- Third-mesh pinion of a robot servo. It also locates the wheel that drives it.
- Datum: its lower thrust shoulder, z 0.
- Bushes: 2.5 mm bores with 0.3 mm chamfered mouths, flange faces at z -0.05 and 5.55. Each hole is open for 2.8 mm behind its flange face.
- Driving wheel: its hub grips from z 0 to 2.45 and passes 0.28 N m at stall. The hole will be cut to match.
- Driven wheel: 35 teeth, module 0.4, 20°, shift -0.4, 9.0 mm away, teeth from z 2.7 to 5.4. Ratio 3.5:1.
- Stall puts 128 N on the teeth and about 100 N on the upper bush.
- 1,700 rpm unloaded, greased, up to 70 °C.
- Make 1,500 a year.

Ten teeth of module 0.4 have their roots at 3.32 mm. A bore for a 2.5 mm pin would leave 0.41 mm of steel under them, so teeth and pin are one piece.

- The journals are ground to 2.485 mm, 0.015 under the bushes, and are 2.5 mm long. At the upper one, 100 N on a 1.3 mm lever gives about 86 MPa in bending. R0.3 fillets ease the corners and stay inside the bushes' chamfers.
- The toothed length is 5.5 mm, which leaves 0.1 of end play.
- Over the lower 2.45 mm the teeth are turned down from 5.12 to 4.4 mm. They slide into the wheel's hub as a key, and the full teeth above are its stop.
- A profile shift of +0.4 avoids nearly all undercut.

The journals are thinner than the roots, so the hob runs clear at both ends. The steel is 420 stainless at 54 HRC.

The part in CadQuery (millimetres):

```python
"""Second pinion."""

import math
import cadquery as cq

LEAD_IN = 0.3


class Gear:
    def __init__(self, module, teeth, shift, thinned):
        self.module = module
        self.teeth = teeth
        self.shift = shift
        self.thinned = thinned  # its half of the mesh's backlash

    @property
    def pitch_d(self):
        return self.module * self.teeth

    @property
    def tip_d(self):
        return self.pitch_d + 2 * self.module * (1 + self.shift)

    @property
    def root_d(self):
        return self.pitch_d - 2 * self.module * (DEDENDUM - self.shift)


PRESSURE_ANGLE, SHIFT = 20, 0.4
CLOSE = 0.015  # teeth are thinned less toward the servo's output
DEDENDUM, HOB_TIP_R = 1.25, 0.38  # in modules
SECOND_PINION = Gear(0.4, 10, SHIFT, CLOSE)
STUB_D = 4.4
GEAR_EDGE = 0.1
INSERT_BORE_D, JOURNAL_PLAY, JOURNAL_L, JOURNAL_R = 2.5, 0.015, 2.5, 0.3
JOURNAL_D = INSERT_BORE_D - JOURNAL_PLAY
FLANGE_T = 0.3
END_PLAY = 0.05
BRIDGE_Z = 34.8
CEILING_Z = 41
CUP_TOP_Z = 37.6
SECOND_Z = BRIDGE_Z + FLANGE_T + END_PLAY
GEARS_TOP_Z = CEILING_Z - FLANGE_T - END_PLAY


def polar(r, degrees):
    return r * math.cos(math.radians(degrees)), r * math.sin(math.radians(degrees))


def half_tooth(gear, r):
    """Half the angle that an involute tooth takes at radius r."""
    alpha = math.radians(PRESSURE_ANGLE)
    here = math.acos(min(1, gear.pitch_d / 2 * math.cos(alpha) / r))
    thickness = gear.module * (math.pi / 2 + 2 * gear.shift * math.tan(alpha)) - gear.thinned
    return math.degrees(thickness / gear.pitch_d + math.tan(alpha) - alpha - math.tan(here) + here)


def root_fillet(gear):
    """(radius, angle from the middle of the gap) along the fillet that the hob's rounded tip leaves, from the root up."""
    alpha, pitch_r, tip_r = math.radians(PRESSURE_ANGLE), gear.pitch_d / 2, HOB_TIP_R * gear.module
    sunk = pitch_r - gear.root_d / 2 - tip_r
    aside = gear.module * (math.pi / 4 - DEDENDUM * math.tan(alpha)) - tip_r * (1 - math.sin(alpha)) / math.cos(alpha) + gear.thinned / 2
    points = []
    for normal in map(math.radians, (90, 65, 45, 30, PRESSURE_ANGLE)):
        ray = sunk / math.sin(normal) + tip_r
        u, v = ray * math.cos(normal), pitch_r - ray * math.sin(normal)
        points.append((math.hypot(u, v), math.degrees(math.atan2(u, v) - (sunk / math.tan(normal) - aside) / pitch_r)))
    return points


def teeth_outline(gear):
    """Involute teeth, the first on +x."""
    tip, step = gear.tip_d / 2, 360 / gear.teeth
    blend = [(r, step / 2 - angle) for r, angle in root_fillet(gear)]
    (root, at_root), foot = blend[0], blend[-1][0]
    flank = [blend[-1], *[(r, half_tooth(gear, r)) for r in (foot + (tip - foot) * part for part in (0.15, 0.4, 0.7))], (tip, half_tooth(gear, tip))]
    outline = cq.Workplane("XY").moveTo(*polar(root, -at_root))
    for middle in (k * step for k in range(gear.teeth)):
        for curve in (blend, flank):
            outline = outline.spline([polar(r, middle - angle) for r, angle in curve[1:]], includeCurrent=True)
        outline = outline.threePointArc(polar(tip, middle), polar(tip, middle + flank[-1][1]))
        for curve in (flank, blend):
            outline = outline.spline([polar(r, middle + angle) for r, angle in curve[-2::-1]], includeCurrent=True)
        outline = outline.threePointArc(polar(root, middle + step / 2), polar(root, middle + step - at_root))
    return outline.close()


def turned(corners):
    """A turned piece, from the (diameter, height) corners of its half section."""
    return cq.Workplane("XZ").polyline([(d / 2, z) for d, z in corners]).close().revolve(360, (0, 0, 0), (0, 1, 0))


def stub_teeth(gear, length, stub_l):
    """A pinion's teeth, with their stub from z = 0 up."""
    stub_d, e, beyond = STUB_D, GEAR_EDGE, 2 * gear.tip_d
    around = turned([(stub_d - 6 * e, -e), (beyond, -e), (beyond, stub_l), (stub_d, stub_l), (stub_d, 2 * e)])
    return teeth_outline(gear).extrude(length).cut(around)


def rod(d, length, edge):
    return cq.Workplane("XY").circle(d / 2).extrude(length).edges("%CIRCLE").chamfer(edge)


length = GEARS_TOP_Z - SECOND_Z
result = (
    stub_teeth(SECOND_PINION, length, CUP_TOP_Z - SECOND_Z)
    .union(rod(JOURNAL_D, length + 2 * JOURNAL_L, LEAD_IN).translate((0, 0, -JOURNAL_L)))
    .edges("%CIRCLE")
    .filter(lambda edge: math.isclose(edge.radius(), JOURNAL_D / 2))
    .sort(lambda edge: edge.Center().z)[1:-1]
    .fillet(JOURNAL_R)
)
```
